This piece joins a tilting steering column to the vehicle's frame. We need 20,000 a year.

Measure from the pivot line, along the column's axis. The frame has two 8 mm shoulder screws on that line, with 101 mm between its bush faces. A 25 mm steel tube lies on the axis from 96 mm onward. A 32 mm collar is welded over its end, from 80 to 99 mm. Both are there to weld to. A universal joint turns about the pivot's centre, and with its clamp bolt at 47 mm it sweeps a radius of 26 mm. Its shaft leaves forward, bent up to 31° toward the open air above the column. Each side needs an M8 rivet nut (11 mm hole) on the axis at 62 mm.

A 400 N sideways push on the wheel, 292 mm up, is the worst load. Expect mud and stones.

The sideways push makes 117 N m at the pivot. Two cheeks 97 mm apart, centre to centre, turn that into 1.2 kN each, or 50 MPa on an 8 mm hole in 3 mm sheet. Mild steel is enough, and at this volume it is blanked, pierced and bent in dies.

The section is a U, 100 mm wide outside, open above for the bent shaft. Its web's inner face is 27 mm from the axis, only 1 mm outside the sweep, so a 44 × 60 mm window and a notch at the tip give the joint room.

Past 76 mm the cheeks bend in by 40° to meet the tube, and their ends wrap partly round it for a long weld. A tab of the web is bent up and cut to the collar's curve, which gives a second support. A pressed rib, 3 mm high, stiffens the web. Reliefs keep the bends from tearing. The pivot holes are finished in line after welding. Each wall also has a 26 × 16 mm slot.

The part in FreeCAD (millimetres):

```python
"""Fork."""

import math

import FreeCAD as App
import Part
from FreeCAD import Vector

COLLAR_D = 32
SHEET, BEND_R = 3, 3
FORK_W, FORK_TOP, FORK_BOTTOM, FORK_TIP = 100, 20, -30, -20
PIVOT_HOLE = 8  # H8, for the frame's two ISO 7379 shoulder screws 8 h8, which turn in its bushes
RIVET_HOLE, RIVET_X = 11, 62  # M8 rivet nuts
RELIEF_X, WALL_X, WALL_ANGLE, WALL_L = 68, 76, 40, 52.5
CHEEK = [(FORK_TIP, FORK_BOTTOM, 0), (FORK_TIP, -6, 30), (-2, FORK_TOP, 25), (WALL_X, FORK_TOP, 0), (WALL_X, -FORK_TOP, 0), (RELIEF_X, -FORK_TOP, 3), (RELIEF_X, FORK_BOTTOM, 0)]
WALL_HOLE = (21, 2, 26, 16)  # along the wall, height, length, width
WEB_NOTCH = [(-4, 22, 25), (FORK_TIP, 42, 0)]
WEB_END = [(RELIEF_X, 40, 3), (84, 40, 3), (122, 13, 1.5)]
SADDLE = [(68, FORK_BOTTOM + SHEET + 0.5, 3), (68, -12.4, 1.5), (61.6, -11.6, 15), (WALL_L, -4.6, 8)]  # each wall's end wraps under the tube
STAY_X, STAY_W, STAY_TOP, STAY_END = 88, 26, -12, 110  # a tab of the web, bent up and welded to the lower collar
WINDOW = (41, 44, 60, 8)  # middle, length, width, corner
RIB = (76, 36, 6, 3)  # place, length, width, height

XY = App.Rotation()
XZ = App.Rotation(Vector(1, 0, 0), 90)
YZ = App.Rotation(Vector(1, 1, 1), 120)


def outline(plane, corners, origin=Vector(0, 0, 0)):
    """A face with corners (x, y, radius), ready to extrude."""
    points = [Vector(x, y, 0) for x, y, _ in corners]
    edges = []
    first = last = None
    for i, (point, corner) in enumerate(zip(points, corners)):
        radius = corner[2]
        back = (points[i - 1] - point).normalize()
        ahead = (points[(i + 1) % len(points)] - point).normalize()
        half = back.getAngle(ahead) / 2
        start = point + back * (radius / math.tan(half))
        end = point + ahead * (radius / math.tan(half))
        if i:
            edges.append(Part.LineSegment(last, start).toShape())
        else:
            first = start
        if radius:
            middle = point + (back + ahead).normalize() * (radius / math.sin(half) - radius)
            edges.append(Part.Arc(start, middle, end).toShape())
        last = end
    edges.append(Part.LineSegment(last, first).toShape())
    wire = Part.Wire(edges)
    wire.Placement = App.Placement(origin, plane)
    return Part.Face(wire)


def both_sides(corners):
    """Corners on one side of the x axis, and their images on the other."""
    return corners + [(x, -y, r) for x, y, r in reversed(corners) if y]


WALL_EDGE = [(0, FORK_TOP, 0), (0, -FORK_TOP, 0), (5, -FORK_TOP, 3), (9, FORK_BOTTOM + SHEET + 0.5, 3), *SADDLE, (WALL_L, FORK_TOP, 2)]
STAY_SLOT = [(STAY_X - 2, STAY_W / 2, 1.4), (STAY_X - 2, STAY_W / 2 + SHEET, 1.4), (STAY_END, STAY_W / 2 + SHEET, 4)]


def channel(width, depth):
    """The section of a U bent from sheet, standing on its back."""
    w = width / 2
    return outline(YZ, [(-w, depth, 0), (-w, 0, BEND_R + SHEET), (w, 0, BEND_R + SHEET), (w, depth, 0),
                        (w - SHEET, depth, 0), (w - SHEET, SHEET, BEND_R), (SHEET - w, SHEET, BEND_R), (SHEET - w, depth, 0)],
                   Vector(FORK_TIP, 0, FORK_BOTTOM))


part = channel(FORK_W, FORK_TOP - FORK_BOTTOM).extrude(Vector(WALL_X - FORK_TIP, 0, 0))

# cheeks
cheeks = outline(XZ, CHEEK, Vector(0, FORK_W, 0)).extrude(Vector(0, -2 * FORK_W, 0))
for x, diameter in ((0, PIVOT_HOLE), (RIVET_X, RIVET_HOLE)):
    cheeks = cheeks.cut(Part.makeCylinder(diameter / 2, 2 * FORK_W, Vector(x, -FORK_W, 0), Vector(0, 1, 0)))
part = part.common(cheeks)

# the web runs on under the walls
bottom = Vector(0, 0, FORK_BOTTOM)
thickness = Vector(0, 0, SHEET)
web_end = both_sides([(RELIEF_X - 1, 44, 0), (RELIEF_X, 44, 0), *WEB_END])
part = part.fuse(outline(XY, web_end, bottom).extrude(thickness))

# room for the joint
middle, length, width, corner = WINDOW
window = both_sides([(middle - length / 2, width / 2, corner), (middle + length / 2, width / 2, corner)])
stay_slot = both_sides([(STAY_X, STAY_W / 2, 0), *STAY_SLOT])
for opening in (both_sides(WEB_NOTCH), window, stay_slot):
    part = part.cut(outline(XY, opening, bottom).extrude(thickness))

near, far, web = STAY_X + BEND_R, STAY_X + BEND_R + SHEET, FORK_BOTTOM + SHEET
stay = outline(
    XZ,
    [(STAY_X - 0.5, FORK_BOTTOM, 0), (far, FORK_BOTTOM, BEND_R + SHEET), (far, STAY_TOP, 0), (near, STAY_TOP, 0), (near, web, BEND_R), (STAY_X - 0.5, web, 0)],
    Vector(0, STAY_W / 2, 0),
).extrude(Vector(0, -STAY_W, 0))
stay = stay.cut(Part.makeCylinder(COLLAR_D / 2 + 0.1, STAY_END, Vector(0, 0, 0), Vector(1, 0, 0)))

# stiffening rib
rib_x, length, width, height = RIB
top, foot = width / 2, width / 2 + height
straight = length - width
rib_end = Part.makeCone(foot, top, height, Vector(rib_x, straight / 2, FORK_BOTTOM), Vector(0, 0, 1), 180)
rib = outline(
    XZ,
    [(-foot, 0, 0), (foot, 0, 0), (top, height, 0), (-top, height, 0)],
    Vector(rib_x, straight / 2, FORK_BOTTOM),
).extrude(Vector(0, -straight, 0))
rib = rib.multiFuse([rib_end, rib_end.rotated(Vector(rib_x, 0, 0), Vector(0, 0, 1), 180)]).removeSplitter()
part = part.fuse(rib.translated(thickness)).cut(rib)

# the cheek's end is bent in to the tube
bend_y = FORK_W / 2 - SHEET - BEND_R
wall_origin = Vector(WALL_X, FORK_W / 2, 0)
x, y, length, width = WALL_HOLE
r, s = width / 2, (length - width) / 2
slot = Part.Wire([
    Part.LineSegment(Vector(x - s, y - r, 0), Vector(x + s, y - r, 0)).toShape(),
    Part.Arc(Vector(x + s, y - r, 0), Vector(x + s + r, y, 0), Vector(x + s, y + r, 0)).toShape(),
    Part.LineSegment(Vector(x + s, y + r, 0), Vector(x - s, y + r, 0)).toShape(),
    Part.Arc(Vector(x - s, y + r, 0), Vector(x - s - r, y, 0), Vector(x - s, y - r, 0)).toShape(),
])
slot.Placement = App.Placement(wall_origin, XZ)
wall = outline(XZ, WALL_EDGE, wall_origin).extrude(Vector(0, -SHEET, 0))
wall = wall.cut(Part.Face(slot).extrude(Vector(0, -SHEET, 0)))
wall = wall.rotated(Vector(WALL_X, bend_y, 0), Vector(0, 0, 1), -WALL_ANGLE)
bend = outline(
    YZ,
    [(BEND_R, -FORK_TOP, 0), (BEND_R + SHEET, -FORK_TOP, 0), (BEND_R + SHEET, FORK_TOP, 0), (BEND_R, FORK_TOP, 0)],
    Vector(WALL_X, bend_y, 0),
).revolve(Vector(WALL_X, bend_y, 0), Vector(0, 0, -1), WALL_ANGLE)
wall = wall.fuse(bend)

result = part.fuse(stay).fuse(wall).fuse(wall.mirror(Vector(0, 0, 0), Vector(0, 1, 0))).removeSplitter()
Part.show(result)
```
